A gripper locks by four short links that stand upright between a cross pin and the tails of its jaws. Please design that link.

Its two pins are parallel, 20.5 mm apart. On each pin the link carries a hardened steel bush, 10.03 mm outside and 4 mm long, which must stay fixed in the link. The lane for each link is at least 4.4 mm wide, with other moving pieces beside it. When the link is upright, a fixed block lies 7.5 mm beyond the axis of the outer pin. In service a link is pressed with 2.05 kN, and at worst with 3.1 kN. It turns about 60 degrees on one pin and up to about 20 on the other, at every panel. All four in a gripper share the load in pairs, so their centre distances must agree. Oil, scale and dust get in. That makes 3,200 a year.

Pure compression on a short piece suggests a flat plate with round ends. I laser cut it from 450 HB wear plate, which is hard enough as bought to hold a pressed bush and to rub against its neighbours. Mild steel would need a heat treatment that could warp it.

The plate is ground to 4 mm, which leaves at least 0.2 mm on each side in its lane. The ends have a radius of 6.8 mm and pass the block with 0.7 mm to spare. Between the eyes the section is 13.6 × 4 = 54 mm², so 3.1 kN gives 57 MPa. Round each eye 1.8 mm of wall remains.

Laser holes are not good enough for a 0.03 mm press fit or for equal lengths. Both eyes are reamed to 10 mm in one jig, so that all links match, with a 0.3 mm lead-in on each side for the bush.

The part in OpenSCAD (millimetres):

```openscad
// Link.

$fn = 96;

LINK_L = 20.5;
LINK_R = 6.8;  // the ends pass the fixed block with 0.7 to spare
PLATE_T = 4;
EYE_LEAD = 0.3;
BUSH_D = 10;
BOTH = [1, -1];
eps = 0.01;

// A reamed hole through the link, with a lead-in on each side.
module eye(d, at) {
    r = d / 2;
    mouth = r + EYE_LEAD + eps;
    top = PLATE_T / 2;
    translate(at)
        rotate_extrude()
            polygon([
                [0, -top - eps],
                [mouth, -top - eps],
                [r, -top + EYE_LEAD],
                [r, top - EYE_LEAD],
                [mouth, top + eps],
                [0, top + eps]
            ]);
}

module link() {
    difference() {
        linear_extrude(PLATE_T, center = true)
            hull()
                for (s = BOTH)
                    translate([s * LINK_L / 2, 0])
                        circle(LINK_R);
        for (s = BOTH)
            eye(BUSH_D, [s * LINK_L / 2, 0, 0]);
    }
}

link();
```
